A spraying drone's tank rests in a rectangular frame of rails. This part is the frame's short member, at front and rear.

- It joins two parallel side rails, aluminium 6061 tubes of 20 mm diameter. Their axes lie 251 mm to each side of its middle, at its own height. The joints are permanent.
- The tank's ledge slopes at 45° and lies along the rail's middle 340 mm. At full thrust a quarter of the full tank presses here: 253 N down and as much sideways, 358 N together.
- Two bought pipe straps for 16 mm pipe hold the tank down, 126 mm to each side of the middle.
- Crop chemicals drip on it, and it is hosed down daily.
- Needed: 300 a year.

The straps ask for 16 mm outside, so the only free size of the section is the wall. With 1.5 mm the tube has a section modulus of 227 mm³. It spans 482 mm between the side rails. Spread over the middle 340 mm, 358 N bends it with 27.9 N·m, or 123 MPa. The yield of 6061-T6 is 240 MPa, and the highest stress lies mid-span, away from the welds that soften the ends.

The joint is permanent and both tubes are 6061, so it is welded. For that each end is milled to a 20 mm saddle that hugs the side rail. The tips are cut off square at 244 mm from the middle, which leaves up to 1 mm at top and bottom for the weld to fill.

Sawing, one milling cut per end and one drilled hole are all the work. The hole is drilled before welding: without it the seams would seal the tube, and the air heated in it would blow out through the last of the molten metal. It is 3 mm wide and goes through the lower wall, 215 mm from the middle, clear of the ledge, the straps and the seams. The bending there is 4.7 N·m, a sixth of that at mid-span. The hole stays open, so that water drains out. The paint goes on after welding, since it would spoil the seam.

The model, in FreeCAD:

```python
"""Cross rail. Its middle is at the origin; x runs along it, y is up, and z runs along the side rails."""

import math
import FreeCAD as App
import Part
from FreeCAD import Vector


def sin(degrees):
    return math.sin(math.radians(degrees))


def cos(degrees):
    return math.cos(math.radians(degrees))


TRACK = 800
LOOP_LEAN = 23
SLEEVE_D = 34
SKID_Z = SLEEVE_D / 2
RAIL_Z = 368
RAIL_D = 20
CROSS_D = 16
CROSS_T = 1.5
CROSS_VENT_D, CROSS_VENT_X = 3, 215  # lets out the air heated in welding, and later water
RAIL_V = (RAIL_Z - SKID_Z) / cos(LOOP_LEAN)
RAIL_X = TRACK / 2 - RAIL_V * sin(LOOP_LEAN)
CROSS_HALF = RAIL_X - 7  # the tips of its coped ends


def make_cross_rail():
    start, along = Vector(-CROSS_HALF, 0, 0), Vector(1, 0, 0)
    rail = Part.makeCylinder(CROSS_D / 2, 2 * CROSS_HALF, start, along)
    rail = rail.cut(Part.makeCylinder(CROSS_D / 2 - CROSS_T, 2 * CROSS_HALF, start, along))
    for x in (-RAIL_X, RAIL_X):
        rail = rail.cut(Part.makeCylinder(RAIL_D / 2, 2 * CROSS_D, Vector(x, 0, -CROSS_D)))
    # through the lower wall only
    vent = Part.makeCylinder(CROSS_VENT_D / 2, CROSS_D / 2, Vector(CROSS_VENT_X, -CROSS_D * 3 / 4, 0), Vector(0, 1, 0))
    return rail.cut(vent).removeSplitter()


result = make_cross_rail()
Part.show(result)
```
